This is the output gear of a vacuum robot's side brush, which turns at 200 rpm about an upright axis and stalls at 0.12 N·m. Heights count downward in mm from the motor's face. An acetal pinion of 12 teeth, module 0.5, runs 17.5 mm away and is to be slowed 4.83 times; the second row of gears lies between 7.9 and 11.9. Bronze bushes are given on the gear's axis: 3 × 5 × 3 from −1.1 to 1.9, and 6 × 9 × 4 from 12.5 to 16.5. The brush has a hexagon socket, 5.15 mm across flats, from 20.2 to 24.7. A 2.2 mm thread-forming screw holds it from below, and the owner replaces it now and then. 50,000 a year, with grit at the lower end.

The ratio asks for 58 teeth, and the row is 4 wide. Gear, shaft and hexagon are moulded as one in PA6, which suits the acetal pinion and is tough enough to take a screw more than once.

A 2.85 stub runs in the upper bush and a 5.85 shank in the lower one, with a shoulder next to each bush, so the gear needs no clip. Below, the shank ends in a hexagon 5 across flats and 4.5 long that fills the brush's socket. At stall a 5 mm round with the screw's hole would see 120/24 = 5 MPa in shear, so the size comes from handling and not from strength.

The hole for the screw, 1.85 at its mouth, runs right through, 25.1 deep. The screw needs only part of that, and closes the mouth to grit; the rest cores the shaft so that it does not sink. A blind hole 19.6 deep would core it too, but its core pin would stand free for over ten times its thickness, where three to five are usual: the melt would bend it and in time break it. So the hole runs out through the stub's end at −0.4, where the other half of the mould holds the pin's tip. Taper aside, a pin held at both ends bends (25.1/19.6)⁴ × 8/185 = 0.12 times as far as the blind one under the same pressure. It is still slender, so three gates, evenly spaced on the web, bring the melt round it from all sides. The hole is 1.3 across at the stub's end, and leaves the stub a wall of 0.76. The web is 2 thick, dished on both sides.

The model, in build123d:

```python
"""Side gear."""

import math
from build123d import *

DRAFT, TAPER = 0.7, 0.6  # degrees, on walls and on core pins
SMALL_PILOT = 1.75
PLANE_2 = (7.9, 11.9)
GEAR_ENDS = (2.1, 12.4)
STUB_L = 2.5
WEB = 2  # between a gear's hub and its rim
BUSH = (6, 9, 4)
SMALL_BUSH = (3, 5, 3)
SHIFT, BACKLASH = 0.3, 0.12  # in modules, for each gear
RUN = 0.15
SIDE_STAGE = (0.5, 12, 58)
SIDE_Z = 31.7
SIDE_HEX = 5
SIDE_HEX_Z = (7, 11.5)


def tan(degrees):
    return math.tan(math.radians(degrees))


def polar(r, degrees, centre=(0, 0)):
    return centre[0] + r * math.cos(math.radians(degrees)), centre[1] + r * math.sin(math.radians(degrees))


def outline(points, r=0, grow=0):
    with BuildSketch() as sketch:
        with BuildLine():
            Polyline(*points, close=True)
        make_face()
        if grow:
            offset(amount=grow, kind=Kind.INTERSECTION)
        if r:
            fillet(sketch.vertices(), r + grow)
    return sketch.sketch


def discs(points, d):
    with BuildSketch() as sketch:
        with Locations(*points):
            Circle(d / 2)
    return sketch.sketch


def disc(r, at=(0, 0)):
    return discs([at], 2 * r)


def merged(*sketches, less=(), within=None):
    with BuildSketch() as sketch:
        for one in sketches:
            add(one)
        for one in less:
            add(one, mode=Mode.SUBTRACT)
        if within:
            add(within, mode=Mode.INTERSECT)
    return sketch.sketch


def pad(sketches, start, end, draft=DRAFT, on=Plane.XY, mode=Mode.ADD):
    """Extrudes from start to end along the plane's normal, narrowing by the draft; walls up to 3 high go without."""
    sketches = sketches if isinstance(sketches, list) else [sketches]
    faces = [on.offset(start) * face for sketch in sketches for face in sketch.faces()]
    taper = draft if abs(end - start) > 3 or draft > DRAFT else 0
    return extrude(faces, amount=abs(end - start), dir=on.z_dir * math.copysign(1, end - start), taper=taper, mode=mode)


def pocket(sketches, mouth, floor, draft=DRAFT, on=Plane.XY):
    pad(sketches, mouth, floor, draft, on, Mode.SUBTRACT)


def pilots(points, d, mouth, floor, on=Plane.XY):
    """Cored holes for thread-forming screws, d across at 4.8 from the mouth."""
    pocket(discs(points, d + 0.1), mouth, floor, TAPER, on)


def hexagon(across_flats):
    return outline([polar(across_flats / math.sqrt(3), 60 * k) for k in range(6)])


def ring(outer, inner, at=(0, 0)):
    return merged(disc(outer, at), less=[disc(inner, at)])


def tip_r(stage, wheel=True):
    module, pinion, teeth = stage
    return module * (teeth / 2 + 1 - SHIFT if wheel else pinion / 2 + 1 + SHIFT)


def root_r(stage):
    return tip_r(stage) - 2.25 * stage[0]


def teeth(stage, wheel=True):
    """Involute teeth of 20 degrees, the first on +x; pinions are shifted out, wheels in."""
    module, count, shift = stage[0], stage[2 if wheel else 1], -SHIFT if wheel else SHIFT
    base, tip = module * count / 2 * math.cos(math.radians(20)), tip_r(stage, wheel)
    root = tip - 2.25 * module
    involute = lambda r: math.degrees(math.tan(a := math.acos(min(base / r, 1))) - a)
    half = lambda r: math.degrees((math.pi / 2 + 2 * shift * tan(20) - BACKLASH) / count) + involute(module * count / 2) - involute(r)
    start = max(base, root + 0.1 * module)
    radii = (start, 0.55 * start + 0.45 * tip, tip)
    edges = []
    for k in range(count):
        angle, after = 360 * k / count, 360 * (k + 1) / count
        rising, falling = ([polar(r, angle + side * half(r)) for r in radii] for side in (-1, 1))
        foot, next_foot = polar(root, angle + half(start) + 15 / count), polar(root, after - half(start) - 15 / count)
        edges += [Edge.make_three_point_arc(*rising), Edge.make_line(rising[2], falling[2]), Edge.make_three_point_arc(*falling[::-1])]
        edges += [Edge.make_line(falling[0], foot), Edge.make_line(foot, next_foot), Edge.make_line(next_foot, polar(start, after - half(start)))]
    return Sketch([Face(Wire(edges))])


def toothed_disc(stage, z0, z1, hub_r):
    """A wheel's teeth on a web, dished on both sides."""
    pad(teeth(stage), z0, z1, 0)
    dish, depth = ring(root_r(stage) - 2, hub_r), (z1 - z0 - WEB) / 2
    pocket(dish, z0, z0 + depth)
    pocket(dish, z1, z1 - depth)


shank, (hex_end, hex_start) = (BUSH[0] - RUN) / 2, (SIDE_Z - z for z in SIDE_HEX_Z)
with BuildPart() as part:
    toothed_disc(SIDE_STAGE, *PLANE_2, shank + 1.2)
    pad(disc(shank), PLANE_2[0], GEAR_ENDS[0])
    pad(disc((SMALL_BUSH[0] - RUN) / 2), GEAR_ENDS[0], GEAR_ENDS[0] - STUB_L)
    pad(disc(shank + 1.2), PLANE_2[1], GEAR_ENDS[1] - 0.1)
    pad(disc(shank), GEAR_ENDS[1] - 0.1, GEAR_ENDS[1] + 2.8)
    pad(disc(shank), GEAR_ENDS[1] + 2.8, hex_start)
    pad(hexagon(SIDE_HEX), hex_start, hex_end)
    # The screw's hole runs out through the stub, so that the mould holds its core pin at both ends
    pilots([(0, 0)], SMALL_PILOT, hex_end, GEAR_ENDS[0] - STUB_L - 1)

result = part.part
```
